- This bracket joins two push links to the sliding carriage of a hand-worked potato cutter.
- Datum: the carriage's flat rear pad, at the centre.
- Two M5 threads in the pad, 18 mm above and below centre; screw heads 9.5 mm across.
- Link pin: 7.9 mm thick, level, crosswise, 20 mm behind the pad at centre height.
- The links run outside the bracket, inner faces 28 mm apart, and swing through about 23°.
- A thumb screw's post stands above; stay within 29 mm of centre height.
- Load from the pin, when a hand forces the lever: up to 3,400 N toward the pad, 4,200 N away from it.
- The pin turns in it at every stroke, 100 a day for 5 years, wet and starchy.
- 20,000 a year.

The pin's force has to reach a flat pad 20 mm away, through something narrower than 28 mm. A channel of 2.5 mm stainless 420 does it, stamped and bent in a progressive die. It is hardened so that the turning pin doesn't gall in its holes.

The channel is 27 mm wide, which leaves 0.5 mm to each link. Each flange rises 13 mm along the whole 52 mm length and carries an ear round the pin, so the push spreads along the pad. At 4,200 N each ear sees 2,100 / (2.5 × 7.9) = 106 MPa in bearing. The ears blend into the flanges with 6 mm radii, which avoids a sharp corner at their roots.

The pin holes are 8.1 mm. Between the bends, of 4 mm inside radius, 14 mm of flat floor remains, enough for the 9.5 mm screw heads. The screw holes are 5.5 mm.

CAD program (OpenSCAD, mm):

```openscad
// Link mount. A channel along y on z = 0, with an ear on each flange.
//
// The origin is the centre of the carriage's pad: y is up and z points back from the pad.

$fn = 96;

MOUNT_SCREW_Z = 18;
MOUNT_W = 27;
MOUNT_L = 52;
MOUNT_T = 2.5;
MOUNT_BEND_R = 4;
MOUNT_FLANGE = 13;
MOUNT_CORNER_R = 3;
EAR_R = 8.5;
EAR_OUT = 20;
EAR_BLEND = 6;
PIN_HOLE_D = 8;
PIN_PLAY = 0.1;
CLEAR_5 = 5.5;
PIN_D = PIN_HOLE_D - PIN_PLAY;

t = MOUNT_T;
r = MOUNT_BEND_R;
top = EAR_OUT + EAR_R;
eps = 0.01;

// Rectangle on y = 0, centred in x, with its two lower corners rounded
module round_bottom(w, h, radius) {
    hull() {
        for (x = [-1, 1])
            translate([x * (w / 2 - radius), radius]) circle(radius);
        translate([-w / 2, radius]) square([w, h - radius]);
    }
}

// Rectangle on y = 0, centred in x, with its two upper corners rounded
module round_top(w, h, radius) {
    translate([0, h]) mirror([0, 1]) round_bottom(w, h, radius);
}

module channel() {
    rotate([90, 0, 0])
        linear_extrude(MOUNT_L, center = true)
            difference() {
                round_bottom(MOUNT_W, top, r + t);
                translate([0, t]) round_bottom(MOUNT_W - 2 * t, top - t + eps, r);
            }
}

// Side view: the flange and its ear, with the pin's hole
module side() {
    rotate([90, 0, 90])
        linear_extrude(2 * MOUNT_W, center = true)
            difference() {
                offset(r = -EAR_BLEND) offset(delta = EAR_BLEND) {
                    round_top(MOUNT_L, MOUNT_FLANGE, MOUNT_CORNER_R);
                    round_top(2 * EAR_R, top, EAR_R - 0.1);
                }
                translate([0, EAR_OUT]) circle(PIN_D / 2 + PIN_PLAY);
            }
}

module screw_holes() {
    for (y = [-MOUNT_SCREW_Z, MOUNT_SCREW_Z])
        translate([0, y, -eps]) cylinder(h = top + eps, d = CLEAR_5);
}

difference() {
    intersection() {
        channel();
        side();
    }
    screw_holes();
}
```
